The end of a below-knee stump is tender and should carry almost no weight. Please design the pad that lies under it in the prosthesis.

Datum: the stump's lowest point, with heights along the stump. The pad is glued to the lower edge of a soft liner, 5 mm thick, on a flat plane 29 mm up, and it comes out with the liner for washing. Outside it is the hard socket, whose floor is printed to suit the pad, at most 12 mm below the datum. A round port of 28 mm goes through the socket's wall at the front, toward the inner side, with its middle 2 mm above the datum; the pad lies behind it. The stump's plaster positive is available, and every pad fits one wearer. The weight is taken higher up, at the tendon and the shin, so the pad is pressed only when the stump settles in a step. Sweat collects here. 60 a year.

The pad should yield before the stump's end feels the floor, so it is thick there: 10 mm of closed-cell foam of about 35 Shore A, which doesn't soak up sweat. Toward the rim it thins to the liner's 5 mm, so the two meet without a step inside or out, and the glued edge is as wide as the liner's wall.

The shape is a plain cup, open at the top, with a flat rim at 29 mm. Only toward the port does it swell out, to fill the socket behind the hole, and its lower corner is a little thicker than 10 mm there. The inside follows the stump, so no hollow is left in which skin could be drawn in.

Only one of each shape is needed, so it is poured cold between the end of the wearer's plaster positive and a plaster cup taken off it. The two part at the rim, and the foam is soft enough to peel off. Making the pad apart from the liner lets both draw from simple moulds.

CAD program (CadQuery, mm):

```python
"""Liner cap. z = 0 is 27 below the stump's lowest point, so the rim at z = 56 is 29 above that point."""

import math
import cadquery as cq

cast_rows = [  # z, outer x, inner x, front y, rear y, fullness of the front, fullness of the rear
    (0, -4, 4, -4, 4, 2, 2),
    (1, -17, 19, -20, 25, 2, 2),
    (6, -33, 36, -40, 50, 2, 2),
    (17, -47, 48, -59, 66, 1.9, 2.1),
    (38, -56, 53, -72, 73, 1.8, 2.2),
    (72, -56, 52, -71, 73, 1.95, 2.2),
    (112, -54, 49, -68, 71, 2, 2.2),
    (152, -53, 48.5, -67, 65, 2.1, 2.3),
    (177, -52, 53, -69, 63, 2.2, 2.5),
    (207, -51, 60, -76, 71, 2.2, 2.7),
    (237, -50, 62.5, -80, 79, 2.05, 2.7),
    (292, -49, 65, -78, 82, 2.05, 2.7),
]
end_rows = [  # the lowest rows for the inside: the wall grows to a floor of 17, and leaves the liner 2 of undercut a side
    (13, -4, 4, -4, 4, 2, 2),
    (13.5, -17, 19, -20, 24, 2, 2),
    (16.5, -32, 34, -39, 47, 2, 2),
    (25, -45, 45, -56, 61, 1.9, 2.1),
    (43, -53, 50, -67, 67, 1.8, 2.2),
    (74, -54, 50.5, -66, 68, 1.95, 2.2),
    (112, -53.5, 48.5, -65.5, 68, 2, 2.2),
]
reliefs = [  # angle, half its spread, from z, to z, softness, how far it stands out
    (-90, 23, 208, 223, 6, -6),  # bar under the kneecap
    (-50, 28, 80, 156, 30, -4),  # flank of the shin bone
    (65, 30, 174, 330, 7, 19),  # flare for the inner hamstrings
    (148, 34, 185, 330, 16, 21),  # flare for the outer hamstrings
    (-135, 30, 82, 192, 30, 4.5),  # room for the shin's crest
]
socket_wall = 4
liner_t = 5
liner_play = 0.1
cap_z, cap_t = 56, 10
port_at = (-57, 29)
port_room = 26, 18, 7, 0.4  # the inside swells out to the port: half its spread, its z, the height in which it fades, and its share of the radius


def fair(rows, knots):
    """The batten curve (natural cubic spline) through rows of sizes."""
    gaps = [b - a for a, b in zip(knots, knots[1:])]
    bend = [[0.0] * len(rows[0]) for _ in rows]
    for _ in range(30):
        for k, (g, h) in enumerate(zip(gaps, gaps[1:]), 1):
            around = zip(rows[k - 1], rows[k], rows[k + 1], bend[k - 1], bend[k + 1])
            bend[k] = [(6 * ((c - b) / h - (b - a) / g) - g * p - h * q) / (2 * (g + h)) for a, b, c, p, q in around]

    def row_at(t):
        k = min(max(sum(knot <= t for knot in knots) - 1, 0), len(gaps) - 1)
        v = (t - knots[k]) / gaps[k]
        u = 1 - v
        ends = zip(rows[k], rows[k + 1], bend[k], bend[k + 1])
        return [u * a + v * b + ((u**3 - u) * p + (v**3 - v) * q) * gaps[k] ** 2 / 6 for a, b, p, q in ends]

    return row_at


def run(rows, column):
    """Distance along the outline that the first column and another one draw."""
    distances = [0]
    for a, b in zip(rows, rows[1:]):
        distances.append(distances[-1] + math.hypot(b[0] - a[0], b[column] - a[column]))
    return distances


def steps(start, end, count):
    return [start + (end - start) * k / count for k in range(count + 1)]


def oval(angle, fullness, half_x, half_y):
    """Radius of an oval at that angle; fullness 2 is an ellipse, 3 is nearer a rectangle."""
    c, s = math.cos(math.radians(angle)), math.sin(math.radians(angle))
    return (abs(c / half_x) ** fullness + abs(s / half_y) ** fullness) ** (-1 / fullness)


def polar(angle, radius):
    return radius * math.cos(math.radians(angle)), radius * math.sin(math.radians(angle))


cast_knots = run(cast_rows, 2)
inside_at = fair(end_rows + cast_rows[len(end_rows):], cast_knots)


def cast_row(t, depth, end_pad=0):
    """The row at t of the layer that lies depth under the socket's outside, and end_pad deeper at the bottom."""
    (z, x0, x1, y0, y1, *fullness), a, b = map(inside_at, (t, t - 0.1, t + 0.1))
    widening = sum(abs(q) - abs(p) for p, q in zip(a[1:5], b[1:5])) / 4
    inward, up = polar(math.degrees(math.atan2(widening, b[0] - a[0])), 1)
    depth += end_pad * up**2
    inward *= depth
    return z + depth * up, x0 + inward, x1 - inward, y0 + inward, y1 - inward, *fullness


def bell(angle, middle, spread):
    return math.exp(-((((angle - middle + 180) % 360 - 180) / spread) ** 2))


def cast_point(row, angle, depth):
    z, x0, x1, y0, y1, front, rear = row
    radius = oval(angle, rear if angle % 360 < 180 else front, (x1 - x0) / 2, (y1 - y0) / 2)
    for middle, spread, start, end, soft, out in reliefs:
        start += 0.5 * depth if out > 0 else 0
        radius += out * bell(angle, middle, spread) * (math.tanh((z - start) / soft) - math.tanh((z - end) / soft)) / 2
    spread, start, fade, share = port_room
    radius *= 1 + share * bell(angle, port_at[0], spread) * math.exp((start - z) / fade)
    x, y = polar(angle, radius)
    return cq.Vector((x0 + x1) / 2 + x, (y0 + y1) / 2 + y, z)


def cast_ring(row, depth):
    points = [cast_point(row, angle, depth) for angle in steps(90, 450, 60)[:-1]]
    edge = cq.Edge.makeSpline(points, periodic=True, parameters=list(range(len(points) + 1)))
    return cq.Wire.assembleEdges([edge])


def cast_layer(depth, end_pad=0):
    """The solid within the layer at that depth."""
    rings = [cast_ring(cast_row(t, depth, end_pad), depth) for t in steps(0, cast_knots[-1], 54)]
    return cq.Workplane(obj=cq.Solid.makeLoft(rings))


liner_depth = socket_wall + liner_play


def stump():
    """The room inside the liner."""
    return cast_layer(liner_depth + liner_t, cap_t - liner_t)


def liner_wall():
    return cast_layer(liner_depth).cut(stump())


below_rim = cq.Workplane("XY").rect(400, 400).extrude(cap_z)

result = liner_wall().intersect(below_rim)
```
